- One of a pair that anchors the air cylinder of a palletizing robot's sack fork.
- Datum: the cylinder's rear pin, 16 mm in diameter. It runs in a bronze bush in each lug, 20 outside and 12 long.
- The lugs hang from a steel plate whose underside is 115.5 mm above the pin.
- Both stand inside the cylinder's clevis, whose gap is 50 wide. The cylinder's end face, 91 high, stands 22 from the pin.
- On the plate, the nearest cross wall is 77 from the pin's line.
- Load: 2.5 kN on the pair, almost level, reversing with every sack.
- Dust, indoors. 600 a year.

Each lug is a short cantilever: 1.26 kN, 115 mm from its root, reversing over a thousand times an hour. So I want the weld long and the steel near the pin slim.

It is one flat piece of 12.7 mm S235, laser-cut. The eye has an 18 mm radius, which turns freely inside the 22 mm that the clevis leaves. The shank widens only slowly, so it also clears the cylinder's end face. Below the plate it spreads at 45 degrees into a foot 100 mm long, within the 77 mm allowed on either side.

The highest stress is where the foot starts to widen the shank, 83 mm from the pin: 105 N m on 48 by 12.7 mm, or 22 MPa. The eye is reamed for its bush after welding, in line with its partner, so that the pin does not bind.

The model, in FreeCAD:

```python
"""Cylinder lug. Its shank clears the cylinder's clevis, and its foot spreads along the steel plate.

It is drawn upside down: the pin's axis is Z through the origin, and the plate above the pin lies toward -Y.
"""

import math
import FreeCAD as App
import Part
from FreeCAD import Vector


def sin(angle):
    return math.sin(math.radians(angle))


def cos(angle):
    return math.cos(math.radians(angle))


def polar(length, angle, start=(0, 0)):
    return start[0] + length * cos(angle), start[1] + length * sin(angle)


PLATE_13 = 12.7
PLATE_10 = 9.53
COUNTERSINK = 0.6
LUG_BUSH = (16, 20, 12)
CYLINDER_Z = -125
CYLINDER_LUG_R = 18
CYLINDER_LUG_HALF = 26
CYLINDER_LUG_FOOT = 50
CYLINDER_LUG_TOE = 6
Z = Vector(0, 0, 1)


def holes(shape, points, way, d, depth):
    """Plain or tapped holes, from the points into the work."""
    return shape.cut([Part.makeCylinder(d / 2, depth, Vector(*p), way) for p in points])


def reamed(shape, points, way, d, depth):
    """Reamed holes with a countersunk mouth."""
    shape = holes(shape, points, way, d, depth)
    return shape.cut([Part.makeCone(d / 2 + COUNTERSINK, d / 2, COUNTERSINK, Vector(*p), way) for p in points])


def outline(*points):
    """A polygon."""
    return Part.Face(Part.makePolygon([Vector(*p) for p in points + points[:1]]))


def tangent_angle(a, b):
    """Direction of the outward normal on the common tangent from circle a to circle b."""
    return math.degrees(math.atan2(b[1] - a[1], b[0] - a[0]) - math.acos((a[2] - b[2]) / math.dist(a[:2], b[:2])))


def band(*circles):
    """The outline of a band round circles (x, y, r), listed anticlockwise; r = 0 is a corner."""
    pairs = list(zip(circles, circles[1:] + circles[:1]))
    angles = [tangent_angle(a, b) for a, b in pairs]
    edges = []
    for (a, b), before, angle in zip(pairs, angles[-1:] + angles, angles):
        if a[2]:
            sweep = (angle - before) % 360
            arc = [Vector(*polar(a[2], before + sweep * t, a)) for t in (0, 0.5, 1)]
            edges.append(Part.Arc(*arc).toShape())
        edges.append(Part.LineSegment(Vector(*polar(a[2], angle, a)), Vector(*polar(b[2], angle, b))).toShape())
    return Part.Face(Part.Wire(edges))


long, foot = -CYLINDER_Z - PLATE_10, CYLINDER_LUG_FOOT
toe = CYLINDER_LUG_TOE - long
shank = band((0, 0, CYLINDER_LUG_R), (-CYLINDER_LUG_HALF, -long, 0), (CYLINDER_LUG_HALF, -long, 0))
spread = outline((-foot, -long), (foot, -long), (foot, toe), (0, toe + foot), (-foot, toe))
piece = shank.extrude(Z * PLATE_13).fuse(spread.extrude(Z * PLATE_13)).removeSplitter()
piece = reamed(piece, [(0, 0, PLATE_13)], Vector(0, 0, -1), LUG_BUSH[1], PLATE_13)

result = piece
Part.show(result)
```
